- Clamps a rubber splash skirt to the inside of a hinged flap beside a robot's scrub deck.
- Datum: x rearward from the rear axle, z from the floor.
- The skirt is 4 mm rubber, from x = -325 to -132 and from z = 3 to 140.
- Three M5 studs come through it from the flap at z = 128, x = -300, -235 and -170. They stand 16 mm proud of the flap's inside.
- The skirt's front edge must be guarded too, down to about z = 80; below that it has to bend freely.
- The deck moves up and down 29 mm inboard of the clamped face.
- Spray and detergent; only the rubber's own drag as load.
- 400 a year.

Rubber held by three nuts alone would pucker and tear at the holes, so a strip spreads the clamping. It is 22 mm high, centred on the studs, with three 5.5 mm holes, and runs to 20 mm behind the last one.

At the front it turns down into a leg 12 mm wide. The leg stands just ahead of the skirt's edge and reaches down to z = 80, which guards the edge but leaves the lower 77 mm of rubber free to bend over the floor.

The load is small, so 2 mm sheet is enough, and it takes little of the 29 mm to the moving deck. It is 304 stainless, bare, because it is always wet and its edges would soon rub through paint. The shape is flat: laser cutting makes it whole, and tumbling takes off the edges that could cut the rubber. Corners have 3 to 4 mm radii.

The model, in build123d:

```python
"""Skirt strap, drawn flat: x is the brief's x, y is the height over the floor (the brief's z), and the thickness runs along z."""

from functools import cache
from build123d import *

SKIRT_X = (-325, -132)
SKIRT_STUDS = [(-300, 128), (-235, 128), (-170, 128)]
STRAP_T = 2
CUT = Mode.SUBTRACT


def polygon(corners):
    """A face through corners (x, y), or (x, y, radius) where they are rounded."""
    face = Face(Wire.make_polygon([c[:2] for c in corners]))
    for c in corners:
        if len(c) > 2:
            face = face.fillet_2d(c[2], [face.vertices().sort_by_distance((*c[:2], 0))[0]])
    return face if face.normal_at().Z > 0 else -face


class Outline(BaseSketchObject):
    """A polygon with rounded corners."""

    def __init__(self, *corners, mode=Mode.ADD):
        super().__init__(polygon(corners), mode=mode)


def holes(d, *places):
    """Round holes in the open sketch."""
    with Locations(*places):
        Circle(d / 2, mode=CUT)


@cache
def make_skirt_strap():
    with BuildPart() as strap:
        with BuildSketch():
            (rear, z), front = SKIRT_STUDS[-1], SKIRT_X[0]  # a leg guards the skirt's front edge
            Outline((front - 12, 80, 3), (front, 80, 3), (front, z - 11, 3), (rear + 20, z - 11, 4), (rear + 20, z + 11, 4), (front - 12, z + 11, 4))
            holes(5.5, *SKIRT_STUDS)
        extrude(amount=STRAP_T)
    return strap.part


result = make_skirt_strap()
```
